Behind the cabin of a small submersible, a sealed electronics bottle of about 35 kg needs something to stand on between four upright steel legs. Taking the middle of the legs as datum, their centres are at ±545 mm across and ±150 mm fore and aft, and each leg is 60 mm wide and 80 mm deep. The bottle's two feet have 9 mm holes at ±320 mm across and ±50 mm fore and aft, and are screwed down from above, as there is no reach from below. Hoses and cables rise on both sides, between 390 and 495 mm from the middle and up to 125 mm fore and aft of it. The hoist can double all weights. The place is flooded with sea water; one is needed a year.

One flat plate does this: 8 mm stainless 316, cut on the laser and welded between the legs. It is 1,030 mm wide, which is the clear distance between the legs' inner faces, and 380 mm deep, flush with their outer faces.

The feet need threads in the plate itself, so four M8 holes are tapped; 8 mm gives them a full diameter of engagement. Two windows of 115 × 260 mm, centred 442.5 mm out, pass the hoses, with 30 mm corner radii. Their outer edges lie 500 mm out. Windows 5 mm narrower would end at 495 mm, just where the outermost line runs, so it would have no clearance and would chafe; these leave 5 mm beside the line, and 15 mm of plate outside the window. A third, 540 × 240 mm, takes about 8 kg out of the middle, where nothing stands.

What remains bends as two strips, at least 60 mm wide. At 2 g each carries 345 N, shared by two points 195 mm from the legs: 172 × 195 / (60 × 8² / 6) = 52 MPa, a quarter of yield.

The part in FreeCAD (millimetres):

```python
"""Shelf."""

import FreeCAD as App
import Part
from FreeCAD import Vector

SIDES = (1, -1)


def grid(dx, dy):
    return [(i * dx / 2, j * dy / 2) for i in SIDES for j in SIDES]


def oblong(w, h, r, height, x=0, y=0):
    """A block from z = 0, centred on (x, y), with its upright edges rounded."""
    block = Part.makeBox(w, h, height, Vector(x - w / 2, y - h / 2, 0))
    return block.makeFillet(r, [e for e in block.Edges if e.BoundBox.ZLength > height / 2])


BEAM = 80
LEG_YS = (970, 1270)
DECK_T = 8
LEG_X = 545
CAN_FEET = grid(640, 100)

shelf = oblong(2 * LEG_X - 60, LEG_YS[1] - LEG_YS[0] + BEAM, 5, DECK_T)
for x, y in CAN_FEET:
    shelf = shelf.cut(Part.makeCylinder(8 / 2, DECK_T, Vector(x, y, 0)))
shelf = shelf.cut(oblong(540, 240, 30, DECK_T))
for side in SIDES:  # hose and cable ways, 5 mm clear of the outermost line
    shelf = shelf.cut(oblong(115, 260, 30, DECK_T, side * 442.5))

result = shelf
Part.show(result)
```
